The left arm of a pair of folding sunglasses swings on the 1.4 mm plain shank of an upright screw, between two ears 3.64 mm apart whose mid-height is 34.3 mm above the table. Measured from the pivot, the ears reach 2.4 mm back, the room between them ends 2.1 mm to the outside, and the front's stop face lies 2.6 mm back, from 1 to 3.4 mm outside and from 28.3 to 38.7 mm above the table. Opened to that stop, the arm must press with 0.5 to 2 N on a head whose side lies 7.1 mm outside the pivot, 80 mm back, while the front itself gives about 6.2 mm per newton there; it should be see-through, stand on the table at its tip and survive 80 °C, at low cost for 100,000 a year.

Heat, colour and price lead to amber polycarbonate, injection moulded without a wire core. The arm is its own spring: it bows inward, so that its inner face rests about 6.2 mm inside the pivot at 80 mm back. The head must therefore open it by 13.3 mm. With the front's 6.2 mm per newton and an estimated 3 mm from the arm, that takes about 1.4 N.

The root is 4.2 mm thick and 10.4 mm deep, to cover the stop face. Behind it the arm slims to about 3 x 4 mm, where 2 N gives roughly 10 MPa, then curves down to the table.

The lug is 3.6 mm high and 1.9 mm in radius, with 0.3 mm chamfers that lead it between the ears. Its 1.45 mm hole is drilled after moulding, which saves a slide and leaves nearly 1.2 mm of wall. Top and bottom are crowned for draft.

CAD program (FreeCAD, mm):

```python
"""Left temple."""

import FreeCAD as App
import Part
from FreeCAD import Vector
from math import cos, radians, sin, tan

LIP_DRAFT = 3
END_TOP = 38.7
END_BOTTOM = 28.3  # the root's underside, level with the bottom of the stop face
SEAM = 2.6  # behind the pivot; its faces are the open stop
LUG_RADIUS, LUG_Z, LUG_HEIGHT = 1.9, 34.3, 3.6
LUG_LEAD = 0.3  # chamfer that leads the lug in
BORE_D = 1.45
TEMPLE = [(SEAM, 1.3, 4.2, END_BOTTOM, END_TOP), (7, 1.7, 4.1, 27.1, 38.3), (12, 2, 3.9, 26.4, 37.7), (17, 2.3, 3.7, 25.8, 37),
          (21.5, 2.4, 3.6, 25.3, 36.3), (25.5, 2.5, 3.5, 25.3, 35.7), (29.5, 2.6, 3.4, 26.5, 35.1), (34.5, 2.6, 3.3, 27.5, 34.3),
          (41, 2.5, 3.2, 28, 33.3), (48, 2, 3.1, 27.6, 32.1), (56, 1, 3, 26.4, 30.4), (64, -0.4, 3, 24.4, 28.3),
          (72, -2.3, 3, 21.5, 25.7), (80, -4.7, 3, 17.6, 22.4), (87, -7.4, 3, 13.1, 18.7), (93, -10.2, 3, 8.2, 14.7),
          (97.5, -12.7, 3, 3.7, 11.3), (100.5, -14.5, 3, 0.2, 8.9), (103, -16, 2.9, -0.1, 6.9), (105.5, -17.5, 2.7, 0.3, 5),
          (106.5, -18.1, 1.6, 1.4, 3.2)]
KEEL_TOP, KEEL_END = 29, 38  # z below which the deep part is bevelled on the outside, and y at which that has run out


def rounded(corners):
    """A curve that touches the middle of each inner side of an open polygon."""
    p = [Vector(*corner) for corner in corners]
    knots = [float(i) for i in range(len(p) - 1)]
    mults = [3] + [1] * (len(knots) - 2) + [3]
    curve = Part.BSplineCurve()
    curve.buildFromPolesMultsKnots(p, mults, knots, False, 2)
    curve.increaseDegree(3)
    return curve.toShape()


def smooth(curves):
    """A closed section of curves that are rounded inside their corners."""
    return Part.Wire([rounded(points) for points in curves])


def faired(rows):
    """Twice as many rows, eased onto a fair curve."""
    def mean(*some):
        return [sum(column) / len(some) for column in zip(*some)]

    mids = [mean(a, b) for a, b in zip(rows, rows[1:])]
    inner = [new for before, row, after in zip(mids, rows[1:], mids[1:]) for new in (mean(before, row, row, after), after)]
    return [rows[0], mids[0], *inner, rows[-1]]


def temple_section(y, x, thick, z0, z1):
    """Crowned at top and bottom for draft, with a bevel on the outer top edge and one along the deep part's keel."""
    half, mid, side = thick / 2, (z0 + z1) / 2, min((z1 - z0) / 3, 1.7)
    crown = half * tan(radians(2 * LIP_DRAFT))
    keel = max(crown, min(KEEL_TOP - z0, (KEEL_END - y) / 3))
    return smooth([(x - half, y, mid), (x - half, y, z - way * side), (x - half, y, z - way * crown), (x - half / 3, y, z),
                   (x + half / 3, y, z), (x + half, y, z - way * bevel), (x + half, y, z - way * max(side, 1.15 * bevel)), (x + half, y, mid)]
                  for z, way, bevel in ((z1, 1, side * 0.4), (z0, -1, keel)))


def on_lug(angle):
    """The point of the lug's round at an angle."""
    return Vector(LUG_RADIUS * cos(radians(angle)), LUG_RADIUS * sin(radians(angle)), 0)


# hinge lug
sides = Part.makePolygon([Vector(LUG_RADIUS, 0, 0), Vector(LUG_RADIUS, SEAM + 1, 0), Vector(0, SEAM + 1, 0), on_lug(140)])
nose = Part.Arc(on_lug(140), on_lug(250), Vector(LUG_RADIUS, 0, 0)).toShape()
lug = Part.Face(Part.Wire([*sides.Edges, nose])).extrude(Vector(0, 0, LUG_HEIGHT))
lug.translate(Vector(0, 0, LUG_Z - LUG_HEIGHT / 2))
rims = [edge for edge in lug.Edges if abs(edge.Vertexes[0].Z - edge.Vertexes[-1].Z) < 1e-6]
lug = lug.makeChamfer(LUG_LEAD, rims)

bore = Part.makeCylinder(BORE_D / 2, 2 * LUG_HEIGHT, Vector(0, 0, LUG_Z - LUG_HEIGHT))

temple = Part.makeLoft([temple_section(*row) for row in faired(TEMPLE)], True, False, False, 8)

result = lug.fuse(temple).cut(bore).removeSplitter()
Part.show(result)
```
